Design the threaded shell that pulls an antenna plug against its SMA jack. Heights are from the plane where plug and jack meet: the jack's 1/4-36 thread runs from -2.4 to +1.3 mm and its square base lies at -5.7 mm. The plug body has a 5.5 mm flange from 2.2 to 4.3 mm, which the shell must push down, and a 4.94 mm stem above it; a swivelling piece starts at 5.8 mm. A plastic grip, at most 10 mm across, will be moulded round the shell and pass on up to 0.8 N m. The shell must turn freely on the plug body when slack and slip on over the stem. It works in damp air. Yearly need: 5,000.

A moulded thread would need an unscrewing core and would creep under the clamp load, so the shell is turned from C360 brass, tapped and nickel plated. It is 8 mm long and 7.4 mm across, which leaves 1.3 mm a side for the grip; the outside is knurled to carry the torque.

The thread is tapped to 5.6 mm from the open end. The jack's thread reaches only 3.7 mm in, so the tap's tapered lead stays beyond it. A plain 6.5 mm mouth, 0.5 mm deep, guides the start.

Behind the thread, a 5.7 mm bore clears the flange and ends at a shoulder 6.7 mm in. The 5.0 mm hole beyond it runs on the stem. At 0.8 N m the clamp force is about 630 N. On the ring between 5.0 and 5.5 mm, 4.1 mm², that is about 153 MPa, within half-hard brass's yield of about 310 MPa.

The model, in CadQuery:

```python
"""Plug shell. Z = 0 is its open end, 2.4 mm below the plane where plug and jack meet. The knurl on the outside is not drawn."""

import cadquery as cq

THREAD_D = 6.35
GRIP_L = 8
NUT_D = 7.4
NUT_THREAD_L = 5.6
NUT_CORE_D = 5.7
NUT_CORE_L = 6.7
NUT_BORE = 5
NUT_MOUTH_D, NUT_MOUTH_L = 6.5, 0.5  # the SMA plug's plain entry

shell = cq.Workplane("XY").circle(NUT_D / 2).extrude(GRIP_L)
for d, depth in (NUT_MOUTH_D, NUT_MOUTH_L), (THREAD_D, NUT_THREAD_L), (NUT_CORE_D, NUT_CORE_L), (NUT_BORE, GRIP_L):
    shell = shell.cut(cq.Workplane("XY").circle(d / 2).extrude(depth))

result = shell
```
